We need 3,000 middle sections a year for a sealed servo case, 40 x 20 mm. Datums: output axis (x = 0, 10 mm from one end) and the whole case's rear face (z = 0). This section fills z = 11 to 27.5. It locates a cover at each joint, sealed to IP67 with 0.6 mm cord. M2 screws pass at x = -7.75 and 27.75, y = ±7.5.

Gear side:
- bearing 6 x 13 x 3.5 at x = 0, top at z = 24.3, 510 N
- 4 mm bush at x = 11.25, 2.4 deep from z = 24.3, 580 N
- 3.5 mm bush at x = 20.35, 2.6 deep from z = 30.55
- wheel, 15.1 across, at x = 11.25, z = 24.55 to 25.55
- output wheel, 17.05 across, from z = 27.7
- second gear at x = 20.35, carried by the 3.5 mm bush: wheel 14.75 across, z = 25.9 to 27.3; its hub, bored 6.6 up to z = 30.8, turns round whatever holds that bush

Other side:
- motor, 17 across, at x = 19.75, face at z = 21.5, pilot 5 mm, two M1.6 screws 11 apart; its 2.9 mm pinion reaches z = 25.7
- 1 mm board from z = 12.8, M1.6 screws at x = 11.3, y = ±6.2
- magnet holder on the output shaft's end, 5.5 across at x = 0, down to z = 16.05, over a sensor on the board

One deck at z = 24.3 carries the bearing and the first bush, and the motor hangs under it. I mill the section from 6061-T6 and anodise it black.

The second bush sits above the motor pinion, so a 6 mm post rises from the deck and is hollowed to 3.3 mm for the pinion. A 1.6 mm high undercut of 7.8 mm radius lets the 15.1 mm wheel pass beneath the post; it needs a necked cutter.

The bearing seat is 12.99 mm, a light press, on a shoulder with an 11 mm bore.

Lips 1 mm high, with 0.03 mm play, locate both covers. Their inner faces lie 8.0 mm from the middle, inside the radii of output wheel and motor. So the gear-side lip begins at x = 5.5, and the rear one ends at 13.5. Lengthwise the rear lip stops its cover one way only; the other way the motor's can stops it, with 0.1 mm play.

Grooves 0.8 x 0.45 mm squeeze the cord by a quarter. The 17.1 mm motor bore leaves side walls of 1.45 mm, and only 0.3 mm between bore and groove.

The model, in build123d:

```python
"""Middle case."""

import math
from build123d import *

CASE_L = 40
CASE_W = 20
CASE_R = 1
AXIS_END = 10  # output axis to the near end
CASE_X = CASE_L / 2 - AXIS_END  # middle of the case
REAR_H, MIDDLE_H = 11, 16.5
REAR_JOINT, GEAR_JOINT = REAR_H, REAR_H + MIDDLE_H
LEAD_IN = 0.3
CASE_SCREW_PITCH = (35.5, 15)
MOUTH_SIDE, MOUTH_SLANT, MOUTH_R = 8.85, 8.7, 3.3  # the eight-sided line inside the seals: to its sides, to its slanted sides, its corners
LIP_H = 1
LIP_IN = -0.85
LIP_PLAY = 0.03
GEAR_LIP_END, GEAR_LIP_R, REAR_LIP_END = 5.5, 1.25, 13.5  # the lips stop short of the output wheel and of the motor
BAY_R = MOUTH_R + LIP_IN
GROOVE_W = 0.8
GROOVE_DEPTH = 0.45
PAN = {1.6: (0.35, 3, 1, 1.8), 2: (0.4, 3.5, 1.3, 2.2), 2.5: (0.45, 4.5, 1.7, 2.7), 3: (0.5, 5.5, 2, 3.2)}
CASE_SCREW = 2
DECK_SCREW = 1.6
BOARD_THREAD = 4.6
BEARING_D = 13
BEARING_W = 3.5
SHOULDER_BORE = 11
BEARING_PRESS = 0.01  # interference; a shoulder backs each seat
BEARING_SEAT = BEARING_D - BEARING_PRESS
PIN_1_X, PIN_SPACING, MOTOR_SPACING = 11.25, 9.1, 8.5
PIN_2_X, MOTOR_X = PIN_1_X + PIN_SPACING, PIN_1_X + MOTOR_SPACING
WHEEL_3_FACE = 3.6
CENTRAL_BUSH_D = 4
DECK_BUSH_L = 2.6
BUSH_D = 3.5
BUSH_L = 2.8
BUSH_PROUD = 0.2
DECK, CEILING = 24.3, 36.8
END_PLAY = 0.05
GEAR_GAP = 0.35  # between gears that pass over one another; 0.2 are left when all the end play is used
GEAR_TOP = CEILING - BUSH_PROUD - END_PLAY
HAT_TOP = GEAR_TOP - WHEEL_3_FACE - GEAR_GAP
HAT_ROOF = 1.8
PINION_3_Z = HAT_TOP - HAT_ROOF
POST_D, POST_TOP = 6, PINION_3_Z - END_PLAY - BUSH_PROUD  # carries the second gear above the motor pinion
WHEEL_1_ROOM = 7.8
UNDERCUT_H = 1.6
SHAFT_FOOT = DECK - BEARING_W
MOTOR_D = 17
MOTOR_FACE = 21.5
MOTOR_PILOT_D, MOTOR_PILOT_H = 5, 1
MOTOR_SCREW_PITCH = 11
MOTOR_BORE = MOTOR_D + 0.1
MOTOR_PINION_Z, MOTOR_PINION_L = MOTOR_FACE + 2, 2.2
PINION_ROOM_D, PINION_ROOM_TOP = 3.3, MOTOR_PINION_Z + MOTOR_PINION_L + 0.4
PILOT_ROOM_TOP = MOTOR_FACE + MOTOR_PILOT_H + 0.2
BOARD_Z = 12.8
BOARD_T = 1
BOARD_SCREW_AT = (11.3, 6.2)
LEDGE, BAY_END, BAY_ROOF, BAY_NECK = 0.6, 10, SHAFT_FOOT - 1, 8
CASE_SCREWS = [(CASE_X + i * CASE_SCREW_PITCH[0] / 2, j * CASE_SCREW_PITCH[1] / 2) for i in (-1, 1) for j in (-1, 1)]
MOTOR_SCREWS = [(MOTOR_X, j * MOTOR_SCREW_PITCH / 2) for j in (-1, 1)]
BOARD_SCREWS = [(BOARD_SCREW_AT[0], j * BOARD_SCREW_AT[1]) for j in (-1, 1)]
DECK_SEATS = [(PIN_1_X, DECK, CENTRAL_BUSH_D, DECK_BUSH_L - BUSH_PROUD), (PIN_2_X, POST_TOP, BUSH_D, BUSH_L - BUSH_PROUD)]  # x, mouth, diameter, depth
UP = (Align.CENTER, Align.CENTER, Align.MIN)
DOWN = (Align.CENTER, Align.CENTER, Align.MAX)


def level(z):
    return Plane.XY.offset(z)


def mouth(grow=0):
    """The eight-sided line on which lips, openings and seals lie."""
    radius = max(MOUTH_R + grow, BAY_R)
    far = MOUTH_SIDE + grow - radius
    near = (MOUTH_SLANT + grow - radius) * math.sqrt(2) - far
    end = [(near, -far), (far, -near), (far, near), (near, far)]
    return [(2 * CASE_X + x, y, radius) for x, y in end] + [(-x, -y, radius) for x, y in end]


def near_end(grow, end, radius=BAY_R):
    """The mouth's end at the output axis, closed square at x = end."""
    half = MOUTH_SIDE + grow - radius
    return [(end - radius, -half, radius), (end - radius, half, radius), *mouth(grow)[4:]]


def far_end(grow, end, radius):
    """The mouth's end at the motor, closed square at x = end."""
    half = MOUTH_SIDE + grow - radius
    return [*mouth(grow)[:4], (end + radius, half, radius), (end + radius, -half, radius)]


GEAR_LIP = far_end(-LIP_PLAY, GEAR_LIP_END, GEAR_LIP_R)
REAR_LIP = near_end(-LIP_PLAY, REAR_LIP_END, LEAD_IN)
BOARD_ROOM, BAY = near_end(LIP_IN, MOTOR_X), near_end(LIP_IN - LEDGE, BAY_END)
BAY_PASSAGE = [(MOTOR_X, 0, BAY_NECK / 2), (0, 0, BAY_NECK / 2)]


def tangents(outline):
    """For each corner arc: where it begins, its middle, and where it ends."""
    normals = []
    for (x, y, r), (u, v, s) in zip(outline, outline[1:] + outline[:1]):
        normals.append(math.atan2(v - y, u - x) - math.acos((r - s) / math.hypot(u - x, v - y)))
    arcs = []
    for (x, y, r), a, b in zip(outline, normals[-1:] + normals, normals):
        sweep = (b - a) % math.tau
        arcs.append([(x + r * math.cos(t), y + r * math.sin(t)) for t in (a, a + sweep / 2, a + sweep)])
    return arcs


def outline_face(outline):
    arcs = tangents(outline)
    with BuildSketch() as sketch:
        with BuildLine():
            for arc, following in zip(arcs, arcs[1:] + arcs[:1]):
                ThreePointArc(*arc)
                Line(arc[2], following[0])
        make_face()
    return sketch.face()


def case_face():
    with BuildSketch() as sketch:
        with Locations((CASE_X, 0)):
            RectangleRounded(CASE_L, CASE_W, CASE_R)
    return sketch.face()


def rim(part, z, diameter, x=0):
    """The round edge of that diameter at height z."""
    return [e for e in part.edges().filter_by(GeomType.CIRCLE) if abs(e.radius - diameter / 2) < 1e-4 and (e.arc_center - Vector(x, 0, z)).length < 1e-4]


def tap_drill_depth(thread, depth):
    """To the drill's shoulder: the tap keeps 1.5 pitches free under it."""
    return depth + 1.5 * PAN[thread][0] + 0.05


def drill_point(diameter):
    return diameter / 2 / math.tan(math.radians(59))


def tapped_hole(thread, depth, flat=False):
    """A blind hole that goes down from z = 0; a flat floor leaves more metal behind it."""
    core, drilled = thread - PAN[thread][0], tap_drill_depth(thread, depth)
    with BuildPart() as hole:
        with BuildSketch(Plane.XZ):
            Polygon((0, 0), (0, -drilled - (0 if flat else drill_point(core))), (core / 2, -drilled), (core / 2, -depth), (thread / 2, -depth), (thread / 2, 0), align=None)
        revolve(axis=Axis.Z)
    return hole.part


with BuildPart() as case:
    with BuildSketch(level(REAR_JOINT)):
        add(case_face())
    extrude(amount=MIDDLE_H)
    for z, way, lip in ((GEAR_JOINT, 1, GEAR_LIP), (REAR_JOINT, -1, REAR_LIP)):
        with BuildSketch(level(z)):
            add(outline_face(lip))
        extrude(amount=way * LIP_H)
        with BuildSketch(level(z)):  # groove for the case seal
            add(outline_face(mouth(GROOVE_W)))
            add(outline_face(mouth()), mode=Mode.SUBTRACT)
        extrude(amount=-way * GROOVE_DEPTH, mode=Mode.SUBTRACT)
    # gear side: the deck, and the post that bridges the motor pinion
    with BuildSketch(level(DECK)):
        add(outline_face(mouth(LIP_IN)))
    extrude(amount=GEAR_JOINT + LIP_H - DECK, mode=Mode.SUBTRACT)
    with Locations((PIN_2_X, 0, DECK)):
        Cylinder(POST_D / 2, POST_TOP - DECK, align=UP)
    with Locations((PIN_1_X, 0, DECK)):
        Cylinder(WHEEL_1_ROOM, UNDERCUT_H, align=UP, mode=Mode.SUBTRACT)
    with Locations((0, 0, DECK)):
        Cylinder(BEARING_SEAT / 2, BEARING_W, align=DOWN, mode=Mode.SUBTRACT)
        Hole(SHOULDER_BORE / 2)
    chamfer(rim(case, DECK, BEARING_SEAT), LEAD_IN)
    for x, z, diameter, depth in DECK_SEATS:
        with Locations((x, 0, z)):
            Cylinder(diameter / 2, depth, align=DOWN, mode=Mode.SUBTRACT)
        chamfer(rim(case, z, diameter, x), LEAD_IN)
    # motor side: the bay with its ledge for the board, and the motor's bore
    for outline, top in ((BOARD_ROOM, BOARD_Z + BOARD_T), (BAY, BAY_ROOF), (BAY_PASSAGE, BAY_ROOF)):
        with BuildSketch(level(top)):
            add(outline_face(outline))
        extrude(amount=-top, mode=Mode.SUBTRACT)
    for diameter, top in ((MOTOR_BORE, MOTOR_FACE), (MOTOR_PILOT_D, PILOT_ROOM_TOP), (PINION_ROOM_D, PINION_ROOM_TOP)):
        with Locations((MOTOR_X, 0, 0)):
            Cylinder(diameter / 2, top, align=UP, mode=Mode.SUBTRACT)
    with Locations(*CASE_SCREWS):
        Hole(PAN[CASE_SCREW][3] / 2)
    with Locations(*MOTOR_SCREWS):
        Hole(PAN[DECK_SCREW][3] / 2)
    with Locations(*[(x, y, BOARD_Z + BOARD_T) for x, y in BOARD_SCREWS]):
        add(tapped_hole(DECK_SCREW, BOARD_THREAD), rotation=(180, 0, 0), mode=Mode.SUBTRACT)

result = case.part
```
